We need the large gear between a robot's shoulder motor and its hollow reducer, 400 pieces a year.

The motor's pinion has 24 teeth of module 1.5, 20° pressure angle, 12 wide; the centres are fixed at 67.5. The gear sits on the reducer's input: a 42 mm pilot standing 6 above a flat face 64 across, with six M4 threads 8 deep on a 54 circle. A 35 mm cable tube passes through the middle. A lid lies 16 above the flat face.

The joint's peak of 500 N m comes through a ratio of 17 and, with losses, asks 37 N m here. It turns at up to 1,560 rpm, reversing all day, in grease. Play in the mesh shows at the tool, but the centres can't be adjusted.

The centres settle the tooth count: 2 x 67.5 / 1.5 - 24 = 66. The tooth force is 37 / 0.0495 = 750 N. On 10 mm of width that is about 120 MPa of bending at the root, modest for case-hardened 16MnCr5. The hard case protects the flanks, which reverse all day. At 10 wide, the gear lies within the pinion's 12.

The blank is turned and drilled, the teeth are hobbed, and teeth and bore are ground after hardening so that the gear runs true on the pilot. Each tooth is 0.035 mm thin. That gives fixed centres some room to scatter, at the price of a little play.

The M4 heads sink into counterbores 8 across and 4.5 deep, 0.5 below the top. They leave 2 mm of metal towards the bore. Under each head 5.5 mm remains, so an M4 x 12 grips 6.5 mm of thread.

CAD program (FreeCAD, mm):

```python
"""Shoulder gear."""

import math
import FreeCAD as App
import Part
from FreeCAD import Vector

LEAD_IN = 0.5  # chamfer of bores and spigots
CLEAR = {3: 3.4, 4: 4.5, 5: 5.5, 6: 6.6, 8: 9, 10: 11}


def circle_of(centre, diameter, count, start=0.0):
    """Places evenly spaced on a bolt circle."""
    turns = [math.radians(start + 360 * k / count) for k in range(count)]
    return [(centre[0] + diameter / 2 * math.cos(t), centre[1] + diameter / 2 * math.sin(t)) for t in turns]


MODULE = 1.5
BACKLASH = 0.035
GEAR_W = 10
GEAR_BORE = 42
GEAR_PCD = 54
J1 = dict(teeth=66)


def turned(profile):
    """A profile (radius, z) revolved about an upright axis."""
    points = [Vector(r, 0, z) for r, z in profile]
    face = Part.Face(Part.makePolygon(points + points[:1]))
    return face.revolve(Vector(0, 0, 0), Vector(0, 0, 1), 360)


def bore(diameter, mouth, floor, lead=LEAD_IN):
    """A bore from its mouth to its floor, with a lead-in."""
    r, way = diameter / 2, math.copysign(1, floor - mouth)
    return turned([(0, mouth), (r + lead, mouth), (r, mouth + way * lead), (r, floor), (0, floor)])


def gear_outline(teeth):
    """Involute teeth of 20 degrees; a tooth is centred on +x."""
    pitch_r, pressure = MODULE * teeth / 2, math.radians(20)
    base, tip, root = pitch_r * math.cos(pressure), pitch_r + MODULE, pitch_r - 1.25 * MODULE

    def involute(r):
        return math.tan(math.acos(base / r)) - math.acos(base / r)

    def half(r):
        return (math.pi * MODULE / 2 - BACKLASH) / (2 * pitch_r) + involute(pitch_r) - involute(r)

    def polar(r, a):
        return Vector(r * math.cos(a), r * math.sin(a), 0)

    def flank(a, side):
        curve = Part.BSplineCurve()
        curve.interpolate([polar(r, a + side * half(r)) for r in radii])
        return curve.toShape()

    edges = []
    radii = [root + (tip - root) * (k / 4) ** 1.5 for k in range(5)]
    for k in range(teeth):
        a, step = math.tau * k / teeth, math.tau / teeth
        edges.append(flank(a, -1))
        edges.append(Part.Arc(polar(tip, a - half(tip)), polar(tip, a), polar(tip, a + half(tip))).toShape())
        edges.append(flank(a, 1))
        edges.append(Part.Arc(polar(root, a + half(root)), polar(root, a + step / 2), polar(root, a + step - half(root))).toShape())
    return Part.Face(Part.Wire(edges))


GEAR_SCREWS, CBORE_M4 = circle_of((0, 0), GEAR_PCD, 6), (8, 4.5)
joint = J1

gear = gear_outline(joint["teeth"]).extrude(Vector(0, 0, GEAR_W))
gear = gear.cut(bore(GEAR_BORE, 0, GEAR_W))
for x, y in GEAR_SCREWS:
    gear = gear.cut(Part.makeCylinder(CLEAR[4] / 2, GEAR_W, Vector(x, y, 0)))
    gear = gear.cut(Part.makeCylinder(CBORE_M4[0] / 2, CBORE_M4[1], Vector(x, y, GEAR_W - CBORE_M4[1])))

result = gear
Part.show(result)
```
